Body of an air gripper, 3,000 a year. Datum: mounting face centre, z towards the fingers, x along the jaws, front at −y.

- Adapter: four M5, 7 mm sleeves, on 52×32; M3 feeds x ±26. Alternatively two front M5, x ±26, z 20.
- Oval piston 39×31, corners R12.5, sweeps z 6–25.5; its 18.8 mm dish stops at z 17.9. Rod 12, bush 14×6, X-ring 1.8.
- Cover 42.4 wide, z 0.2–5.4, four M4 on 29×35; gasket 0.9×1.5.
- Ball 2.5, pressed into the mouth of the closing riser at x −19, y −13, shuts it behind the cover.
- Wedge 37.4×11.5, down to z 27.8.
- Jaws slide along x: 14.6 wide, three ribs a side, 3.2×2.8, 15° flanks, z 30.1/35.5/40.9; moment 39 N m.
- Plate 42×32×1.5, flush at z 48, four M2 on 32×24.6.
- Front M5 ports: x ±20, z 12; purge z 44.
- Switches: 4 mm at x ±3; M8 at x ±36.5, brackets 15.5 high ending at z 20, M2.5 screws at y ±11.5.
- Label 24.2×9.2.

Air reaches 8 bar.

One block has to hold pressure and guide two steel jaws, so I mill it from 7075-T6 and hard anodise it 25 µm for the slideways. The toothed guide is broached, which means it runs straight through from end to end, with a 0.5 mm lead-in at each mouth.

The body is a T. It is 96 long over the guide, but only 63 long around the cylinder, and the two shoulders at z 20 leave room for the switch brackets.

Between cylinder and guide the floor is only 2.1 mm thick, and 1.6 under the wedge's well. That can't hold a 6 mm bush and a seal. A boss 18 across therefore rises 8 mm into the bore, inside the piston's dish. It carries both and stops the piston.

Air runs in drillings 2 to 2.3 mm across. A slanted one joins each front port to its feed hole in the mounting face. The gasket sits in a step 1.1 deep, which squeezes it 0.4 mm while the cover bears on metal.

CAD program (build123d, mm):

```python
"""Housing."""

from collections import namedtuple
from math import cos, hypot, radians, tan
from build123d import *

Tapped = namedtuple("Tapped", "d pitch drill thread depth")  # size, pitch, tap drill, depth tapped, depth drilled
Oval = namedtuple("Oval", "length width radius")
EDGE = 0.25  # broken edges
LEAD = 0.3  # lead-in of seats and holes
POINT = 140  # drill point
LENGTH, HEIGHT = 96, 48
DEPTH = 42
NECK_LENGTH, SHOULDER_Z, SHOULDER_R = 63, 20, 0.5
RECESS_LENGTH, RECESS_Z = 43.2, 5.4
CORNER_BEVEL, MIDDLE_BEVEL, BEVEL_X = 2, 0.5, 12.5
MOUNT_X, MOUNT_Y = 26, 16  # base pattern 52 x 32 of the adapter plate
MOUNT_TAP = Tapped(5, 0.8, 4.2, 10, 29)
MOUNT_CBORE_D, MOUNT_CBORE = 7.5, 20  # for M4 screws from the jaw side
CROSS_Z, CROSS_D, CROSS_CBORE_D, CROSS_CBORE = 20, 5.5, 8.8, 24.5
SLOT_X, SLOT_MOUTH, SLOT_END_Z, SLOT_END_R, SLOT_EDGE = 3, 3.4, 41.2, 1.5, 0.15
SLOT_D, SLOT_SUNK, SLOT_DRILL_Z, SLOT_MILLED = 4.1, 1.65, 38.5, 3.6  # C-slot for 4 mm magnetic switches
LABEL_X, LABEL_Z, LABEL_LENGTH, LABEL_WIDTH = 24.6, 35.1, 24.2, 9.2
LABEL_SUNK = 0.4
LABEL_PLAY = 0.3
SENSOR_HOLE_D, SENSOR_WINDOW_D, SENSOR_LEDGE = 8.5, 6.8, 0.5  # an M8 inductive switch stops on the ledge, 0.8 from its cam
BORE = Oval(39, 31, 12.5)
BORE_Z, BORE_LEAD = 25.9, 0.5
BOSS_D, BOSS_Z = 18, 17.9
ROD_D = 12
ROD_HOLE_D = 12.3
BUSH_D, BUSH_H, BUSH_LEAD = 14, 6, 0.3  # one finger alone on the work at 8 bar: 14 MPa mean, 130 at the edge; rated 250
GROOVE_WIDTH = 2.2
GROOVE_DEPTH = 1.5
ROD_SEAL_Z = 19.8
PORT_X, PORT_Z = 20, 12
PORT_TAP = Tapped(5, 0.8, 4.2, 6, 9.6)  # M5 pneumatic port for stud ends 4 long (ISO 16030)
PURGE_Z = 44
PURGE_TAP = Tapped(5, 0.8, 4.2, 6.4, 7.7)
AIR_D = 2  # drillings
OPENING_RISER, OPENING_RISER_Z = (18.2, -12.3), 13.5  # upright drilling from the port to the cover
CLOSING_RISER, CLOSING_RISER_Z, CLOSING_RISER_D = (-19, -13), 25.4, 2.3  # upright drilling from the port to the bore floor
BALL_SEAT_D = 2.47
BALL_SEAT = 3
UNDERCUT_AT, UNDERCUT_D, UNDERCUT_H = (-15.2, -9.9), 10.5, 1  # joins that riser to the bore floor, beyond the guide band's travel
FEED_X, FEED_TAP = MOUNT_X, Tapped(3, 0.5, 2.5, 7, 13.2)  # direct feed, for an O-ring 5.5 x 1 in the adapter plate
FEED_SEAT_D = 5.4
FEED_SEAT = 2.2
LINK_X = 19  # where the drilling from port to direct feed crosses the front face
GUIDE_Z, GUIDE_GAP, GUIDE_LEAD = 28, 0.1, 0.5
JAW_WIDTH, RIB_HEIGHT, RIB_ROOT, RIB_PITCH, FLANK = 14.6, 3.2, 2.8, 5.4, 15
RIB_ZS = [GUIDE_Z + 2.1 + k * RIB_PITCH for k in range(3)]
WELL, WELL_Z = Oval(41.5, JAW_WIDTH + 2 * GUIDE_GAP, 3.2), 27.5  # takes the wedge when the jaws are closed
COVER_SCREW_X = 14.5
COVER_SCREW_Y = 17.5
COVER_TAP = Tapped(4, 0.7, 3.3, 7.3, 9.2)
GLAND_STEP = 1.2
GLAND_DEPTH = 1.1
EAR_R, EAR_ANGLE = 2.5, 24  # an ear takes in the opening riser; gasket and cover fit one way only
PLATE, PLATE_T, PLATE_PLAY = Oval(42, 32, 3), 1.5, 0.3
WAIST_XS, WAIST_Y = (9, 4.5), 12  # leaves metal round the purge port
PLATE_SCREW_X = 16
PLATE_SCREW_Y = 12.3
PLATE_TAP = Tapped(2, 0.4, 1.6, 4.2, 4.9)
JAW_FACE_Z = 49
BODY_SEAT_D = 7
BODY_SEAT = 2.5
BRACKET_H = 15.5
SENSOR_OFFSET = 5
BRACKET_Z = SHOULDER_Z - BRACKET_H / 2
SENSOR_X = NECK_LENGTH / 2 + SENSOR_OFFSET
BRACKET_SCREW_Y = 11.5
BRACKET_TAP = Tapped(2.5, 0.45, 2.05, 5.5, 6.3)  # blind, beside the mounting hole


def four(x, y):
    return [(x, -y), (x, y), (-x, y), (-x, -y)]


def grown(oval, by):
    return Oval(oval.length + 2 * by, oval.width + 2 * by, oval.radius + by)


def rib_half(y, play):
    """Half a rib's thickness at y."""
    return RIB_ROOT / 2 - (y - JAW_WIDTH / 2) * tan(radians(FLANK)) - play


def guide_outline(gap, play, floor):
    """The toothed section (y, z): the housing has the gap at roots and tips, the jaw the play on its flanks."""
    root, tip = JAW_WIDTH / 2 + gap, JAW_WIDTH / 2 + RIB_HEIGHT + gap
    teeth = [(y, z + side * rib_half(y, play)) for z in RIB_ZS for y, side in ((root, -1), (tip, -1), (tip, 1), (root, 1))]
    half = [(root, floor), *teeth, (root, JAW_FACE_Z)]
    return half + [(-y, z) for y, z in reversed(half)]


def gland_outline():
    """Corners (x, y, radius) of the gasket's step, with its ear between cover screw and recess wall."""
    length, width, radius = grown(BORE, GLAND_STEP)
    x, y, ear = length / 2, width / 2, OPENING_RISER[1] - EAR_R
    bend = x - radius + radius * tan(radians(EAR_ANGLE / 2))
    return [(x, y, radius), (-x, y, radius), (-x, -y, radius), (bend, -y, radius),
            (bend + (y + ear) / tan(radians(EAR_ANGLE)), ear, EAR_R), (x, ear, EAR_R)]


GLAND_OUTLINE = gland_outline()
PLATE_SIDE = [(PLATE.length / 2, PLATE.width / 2), (WAIST_XS[0], PLATE.width / 2), (WAIST_XS[1], WAIST_Y)]
PLATE_OUTLINE = [(sx * x, sy * y, PLATE.radius) for sx, sy in four(1, 1) for x, y in PLATE_SIDE[::sx * sy]]


def rounded(corners):
    """A sketch through corners (x, y, radius)."""
    with BuildSketch() as sketch:
        Polygon(*[(x, y) for x, y, _ in corners], align=None)
        for x, y, radius in corners:
            if radius:
                fillet(sketch.vertices().sort_by_distance((x, y, 0))[0], radius)
    return sketch.sketch


def stepped(*steps, lead=0, point=False):
    """The room of a hole of steps (diameter, depth) along +Z, with a lead-in and the drill's point."""
    profile, start = [(0, 0)], 0
    for d, depth in steps:
        profile += [(d / 2, start), (d / 2, depth)]
        start = depth
    if lead:
        profile[1:2] = [(steps[0][0] / 2 + lead, 0), (steps[0][0] / 2, lead)]
    profile.append((0, start + point * steps[-1][0] / 2 / tan(radians(POINT / 2))))
    with BuildPart(mode=Mode.PRIVATE) as room:
        with BuildSketch(Plane.XZ):
            Polygon(*profile, align=None)
        revolve(axis=Axis.Z)
    return room.part


def tapped(tap, *before, lead=0):
    return stepped(*before, (tap.d, tap.thread), (tap.drill, tap.depth), lead=lead, point=True)


def holes(room, way, mouths):
    """Cuts the room from the part being built, at each mouth, along way."""
    with Locations(*[Plane(mouth, z_dir=way).location for mouth in mouths]):
        add(room, mode=Mode.SUBTRACT)


def level(points, z):
    return [(x, y, z) for x, y in points]


TO_TIPS, TO_BASE, TO_BACK, TO_FRONT = (0, 0, 1), (0, 0, -1), (0, 1, 0), (0, -1, 0)


def slot_mouth():
    """The round-bottomed groove that opens a switch slot."""
    with BuildPart() as groove:
        with BuildSketch(Plane.XZ):
            SlotOverall(SLOT_END_Z, SLOT_MOUTH, rotation=90)
        extrude(amount=-SLOT_MILLED)
        fillet(groove.edges().group_by(Axis.Y)[-1], SLOT_END_R)
    return groove.part


def broken_rim(length, width, edge):
    """What a chamfer takes off the rim of a round-ended pocket that is sunk along +Z."""
    with BuildPart(mode=Mode.PRIVATE) as rim:
        with BuildSketch():
            SlotOverall(length + 2 * edge, width + 2 * edge)
        extrude(amount=edge, both=True)
        chamfer(rim.edges().group_by(Axis.Z)[-1], edge)
    return rim.part


front, end, neck, recess = -DEPTH / 2, LENGTH / 2, NECK_LENGTH / 2, RECESS_LENGTH / 2
mouth, label = slot_mouth(), (LABEL_LENGTH + 2 * LABEL_PLAY, LABEL_WIDTH + 2 * LABEL_PLAY)
slot_rim, label_rim = broken_rim(SLOT_END_Z, SLOT_MOUTH, SLOT_EDGE), broken_rim(*label, EDGE)
with BuildPart() as housing:
    # T-shaped body
    with BuildSketch(Plane.XZ) as body:
        half = [(recess, RECESS_Z), (recess, 0), (neck, 0), (neck, SHOULDER_Z), (end, SHOULDER_Z), (end, HEIGHT)]
        Polygon(*half, *[(-x, z) for x, z in reversed(half)], align=None)
        fillet([v for v in body.vertices().group_by(Axis.Y)[2] if abs(v.X) < end - 1], SHOULDER_R)
        chamfer(body.vertices().group_by(Axis.Y)[0], EDGE)
    extrude(amount=DEPTH / 2, both=True)
    chamfer(housing.edges().filter_by(Plane.XZ), EDGE)

    # Corner bevels, and the swept bevel round the jaw face
    for side in (1, -1):
        split(bisect_by=Plane((side * end, 0, HEIGHT - MIDDLE_BEVEL), z_dir=(side, 0, 1)), keep=Keep.BOTTOM)
    for sx, sy in four(1, 1):
        split(bisect_by=Plane((sx * end, sy * (DEPTH / 2 - CORNER_BEVEL), 0), z_dir=(sx, sy, 0)), keep=Keep.BOTTOM)
        for rise in (0, (CORNER_BEVEL - MIDDLE_BEVEL) / (end - BEVEL_X)):
            split(bisect_by=Plane((sx * BEVEL_X, sy * DEPTH / 2, HEIGHT - MIDDLE_BEVEL), z_dir=(sx * rise, sy, 1)), keep=Keep.BOTTOM)

    # Oval bore with the gasket's step and a lead-in, and the boss that holds rod seal and bush
    extrude(Plane.XY.offset(RECESS_Z) * rounded(GLAND_OUTLINE), amount=GLAND_DEPTH, dir=TO_TIPS, mode=Mode.SUBTRACT)
    with BuildSketch(Plane.XY.offset(RECESS_Z)):
        RectangleRounded(*BORE)
    extrude(amount=BORE_Z - RECESS_Z, mode=Mode.SUBTRACT)
    for rise in (BORE_LEAD, -BORE_LEAD):
        with BuildSketch(Plane.XY.offset(RECESS_Z + GLAND_DEPTH + BORE_LEAD - rise)):
            RectangleRounded(*grown(BORE, rise * tan(radians(30))))
    loft(ruled=True, mode=Mode.SUBTRACT)
    with BuildSketch(Plane.XY.offset(BOSS_Z)):
        Circle(BOSS_D / 2)
    extrude(amount=BORE_Z - BOSS_Z)
    holes(stepped((ROD_HOLE_D, GUIDE_Z - BOSS_Z)), TO_TIPS, [(0, 0, BOSS_Z)])
    with Locations((0, 0, ROD_SEAL_Z)):
        Cylinder(ROD_D / 2 + GROOVE_DEPTH, GROOVE_WIDTH, mode=Mode.SUBTRACT)

    # Guide with a lead-in at each end, wedge well, and the seats of bush and cover plate
    with BuildSketch(Plane.YZ):
        Polygon(*guide_outline(GUIDE_GAP, 0, GUIDE_Z), align=None)
    extrude(amount=end, both=True, mode=Mode.SUBTRACT)
    for side in (1, -1):
        for lead in (0, GUIDE_LEAD):
            with BuildSketch(Plane.YZ.offset(side * (end - GUIDE_LEAD + lead))):
                Polygon(*guide_outline(GUIDE_GAP + lead, -lead / cos(radians(FLANK)), GUIDE_Z - lead), align=None)
        loft(ruled=True, mode=Mode.SUBTRACT)
    with BuildSketch(Plane.XY.offset(WELL_Z)):
        RectangleRounded(*WELL)
    extrude(amount=GUIDE_Z - WELL_Z, mode=Mode.SUBTRACT)
    holes(stepped((BUSH_D, BUSH_H), lead=BUSH_LEAD), TO_BASE, [(0, 0, WELL_Z)])
    with BuildSketch(Plane.XY.offset(HEIGHT)):
        add(rounded(PLATE_OUTLINE))
        offset(amount=PLATE_PLAY)
    extrude(amount=-PLATE_T, mode=Mode.SUBTRACT)
    holes(tapped(PLATE_TAP), TO_BASE, level(four(PLATE_SCREW_X, PLATE_SCREW_Y), HEIGHT - PLATE_T))

    # Mounting from the base, from the jaw side and from the front
    holes(tapped(MOUNT_TAP, (BODY_SEAT_D, BODY_SEAT), lead=LEAD), TO_TIPS, level(four(MOUNT_X, MOUNT_Y), 0))
    holes(stepped((MOUNT_CBORE_D, MOUNT_CBORE)), TO_BASE, level(four(MOUNT_X, MOUNT_Y), HEIGHT))
    for x in (MOUNT_X, -MOUNT_X):
        holes(stepped((CROSS_CBORE_D, CROSS_CBORE), (CROSS_D, DEPTH), lead=EDGE), TO_BACK, [(x, front, CROSS_Z)])
        holes(stepped((BODY_SEAT_D, BODY_SEAT), lead=LEAD), TO_FRONT, [(x, -front, CROSS_Z)])
    holes(tapped(COVER_TAP), TO_TIPS, level(four(COVER_SCREW_X, COVER_SCREW_Y), RECESS_Z))

    # Air ways
    for side in (1, -1):
        holes(tapped(PORT_TAP), TO_BACK, [(side * PORT_X, front, PORT_Z)])
        holes(tapped(FEED_TAP, (FEED_SEAT_D, FEED_SEAT)), TO_TIPS, [(side * FEED_X, 0, 0)])
        link = stepped((AIR_D, hypot(FEED_X - LINK_X, front)), point=True)
        holes(link, (side * (FEED_X - LINK_X), -front, 0), [(side * LINK_X, front, PORT_Z)])
    holes(stepped((AIR_D, OPENING_RISER_Z - RECESS_Z), point=True), TO_TIPS, [(*OPENING_RISER, RECESS_Z)])
    holes(stepped((BALL_SEAT_D, BALL_SEAT), (CLOSING_RISER_D, CLOSING_RISER_Z - RECESS_Z), point=True), TO_TIPS, [(*CLOSING_RISER, RECESS_Z)])
    holes(stepped((UNDERCUT_D, UNDERCUT_H)), TO_BASE, [(*UNDERCUT_AT, BORE_Z)])
    holes(tapped(PURGE_TAP), TO_BACK, [(0, front, PURGE_Z)])
    holes(stepped((AIR_D, DEPTH / 2)), TO_BACK, [(0, front, PURGE_Z)])

    # Switch slots, sensor holes and bracket screws
    for side in (1, -1):
        with Locations((side * SLOT_X, front, SLOT_END_Z / 2)):
            add(mouth, mode=Mode.SUBTRACT)
            add(slot_rim, rotation=(-90, 0, 90), mode=Mode.SUBTRACT)
        holes(stepped((SLOT_D, SLOT_DRILL_Z), point=True), TO_TIPS, [(side * SLOT_X, front + SLOT_SUNK, 0)])
        sensor_hole = stepped((SENSOR_HOLE_D, GUIDE_Z - SENSOR_LEDGE - SHOULDER_Z), (SENSOR_WINDOW_D, GUIDE_Z - SHOULDER_Z))
        holes(sensor_hole, TO_TIPS, [(side * SENSOR_X, 0, SHOULDER_Z)])
        holes(tapped(BRACKET_TAP), (-side, 0, 0), [(side * neck, y, BRACKET_Z) for y in (-BRACKET_SCREW_Y, BRACKET_SCREW_Y)])

    # Label recess with a broken rim
    with BuildSketch(Plane.XZ.offset(DEPTH / 2)):
        with Locations((LABEL_X, LABEL_Z)):
            SlotOverall(*label)
    extrude(amount=-LABEL_SUNK, mode=Mode.SUBTRACT)
    with Locations((LABEL_X, front, LABEL_Z)):
        add(label_rim, rotation=(-90, 0, 0), mode=Mode.SUBTRACT)

result = housing.part
```
